- Closes the underside of a small servo and keeps out dust and splashes. 5,000 a year.
- Datum: centre of the case's lower rim face, z up.
- The rim is 39 x 18 mm with 0.8 mm corners and rises 1.3 mm to the case's shoulder, which is 41 x 20 mm with 1.5 mm corners.
- A rubber ring of 0.6 mm cord is stretched round the rim, against the shoulder.
- A notch 5.4 mm wide in the rim's +x end holds the lead's rubber grommet, which continues the rim under the ring. It stands 0.3 mm proud of the rim face until the cover presses it in.
- The case has M2 threads at (±18.1, ±7.6), 4.8 mm deep from the rim face. The screw holes must be sealed as well.
- Live motor tabs reach 0.2 mm below the datum. An adhesive polyester sheet, 0.25 mm thick, will line the cover beneath them.
- Nothing, screw heads included, may reach more than 4 mm below the datum.

I mill this cover from 6061-T6 and anodise it to match the case. The inside is cut first, then the underside.

A rebate fits the rim with 0.05 mm of play a side, and the cover seats on the rim's face, so the outer seam keeps a 0.05 mm gap. Near the shoulder the rebate steps out to leave 0.45 mm for the 0.6 mm cord, a squeeze of a quarter.

The tray is 1.5 mm deep. With the sheet in place, that leaves 1.05 mm under the motor tabs. Its corners are cut off at a slant to leave metal round the screws.

Corner notches 1.7 mm deep hide the 1.6 mm heads of M2 pan screws. Each hole has a 3.2 x 0.4 mm seat that squeezes a small O-ring of 0.5 mm cord. Five shallow flutes run along the underside and leave 0.8 mm of floor.

CAD program (build123d, mm):

```python
"""Bottom cover. z = 0 is its underside; the datum, the case's lower rim face, lies at z = FOOT_Z."""

import math
from build123d import *

LENGTH = 41
WIDTH = 20
CORNER_R = 1.5
SEAM_Z = 3.9
RIM_L, RIM_W, RIM_R = 39, 18, 0.8
FOOT_Z = 2.6  # lower rim, which locates the bottom cover
RIM_PLAY, SEAM_GAP, LEAD_IN = 0.05, 0.05, 0.3
THIN_LEAD_IN = 0.15
SCREW_X, SCREW_Y = 18.1, 7.6
CASE_SCREWS = [(i * SCREW_X, j * SCREW_Y) for i in (-1, 1) for j in (-1, 1)]
M2_CLEAR = 2.2
HEAD_SEAT_D = 3.2  # seats of the screw seals
NOTCH_R = 2.2
SEAL_ROOM = 0.45
SEAL_ROOM_H = 0.7
SCREW_SEAL_ROOM = 0.4
ROOM_R = 2.6
NOTCH_Z = 1.7
FLUTES, FLUTE_PITCH, FLUTE_D, FLUTE_DEPTH = 5, 2, 1.5, 0.3
FLOOR_Z, TRAY_L, TRAY_W, TRAY_CORNER = 1.1, 37.4, 16.8, 2.8


def level(z):
    return Plane.XY.offset(z)


def room(x0, x1, width, corner, both_ends=False, inset=0):
    """A pocket's outline, whose corners pass the case screws at the distance corner."""
    slant = SCREW_X + SCREW_Y - (corner + inset) * math.sqrt(2)
    x0, x1, y = x0 + inset, x1 - inset, width / 2 - inset
    half = ([(x0, slant + x0), (y - slant, y)] if both_ends else [(x0, y)]) + [(slant - y, y), (x1, slant - x1)]
    with BuildSketch(mode=Mode.PRIVATE) as outline:
        Polygon(*[(x, -y) for x, y in half], *half[::-1], align=None)
        fillet(outline.vertices(), ROOM_R - inset)
    return outline.sketch


def tray(inset=0):
    return room(-TRAY_L / 2, TRAY_L / 2, TRAY_W, TRAY_CORNER, both_ends=True, inset=inset)


def corner_notches():
    """Room for the screw heads, open to the side and the end."""
    with BuildSketch(mode=Mode.PRIVATE) as outline:
        reach = 4 * NOTCH_R
        with Locations(*[(x + math.copysign(NOTCH_R, x), y + math.copysign(NOTCH_R, y)) for x, y in CASE_SCREWS]):
            RectangleRounded(reach, reach, NOTCH_R)
    return outline.sketch


def rebate(play=RIM_PLAY):
    with BuildSketch(mode=Mode.PRIVATE) as outline:
        RectangleRounded(RIM_L + 2 * play, RIM_W + 2 * play, RIM_R + play)
    return outline.sketch


def mouth_at(piece, z):
    """The inner edges of a piece's flat ring at this height."""
    return piece.faces().filter_by(Plane.XY).filter_by_position(Axis.Z, z - 0.01, z + 0.01)[0].inner_wires()[0].edges()


with BuildPart() as cover:
    with BuildSketch():
        RectangleRounded(LENGTH, WIDTH, CORNER_R)
    extrude(amount=SEAM_Z - SEAM_GAP)
    extrude(corner_notches(), amount=NOTCH_Z, mode=Mode.SUBTRACT)
    # flutes along the underside
    with BuildSketch(Plane.YZ):
        with Locations((0, FLUTE_DEPTH - FLUTE_D / 2)), GridLocations(FLUTE_PITCH, 0, FLUTES, 1):
            Circle(FLUTE_D / 2)
    extrude(amount=LENGTH, both=True, mode=Mode.SUBTRACT)
    # rebate with the seal's step and their lead-ins, tray, and screw holes with the seats of their seals
    extrude(level(FOOT_Z) * rebate(), amount=SEAM_Z, mode=Mode.SUBTRACT)
    extrude(level(SEAM_Z - SEAL_ROOM_H) * rebate(SEAL_ROOM), amount=SEAM_Z, mode=Mode.SUBTRACT)
    chamfer(mouth_at(cover, SEAM_Z - SEAM_GAP), THIN_LEAD_IN)
    chamfer(mouth_at(cover, SEAM_Z - SEAL_ROOM_H), LEAD_IN)
    extrude(level(FLOOR_Z) * tray(), amount=SEAM_Z, mode=Mode.SUBTRACT)
    with Locations(Location((0, 0, NOTCH_Z), (180, 0, 0))), Locations(*CASE_SCREWS):
        CounterBoreHole(M2_CLEAR / 2, HEAD_SEAT_D / 2, SCREW_SEAL_ROOM, FOOT_Z - NOTCH_Z)

result = cover.part
```
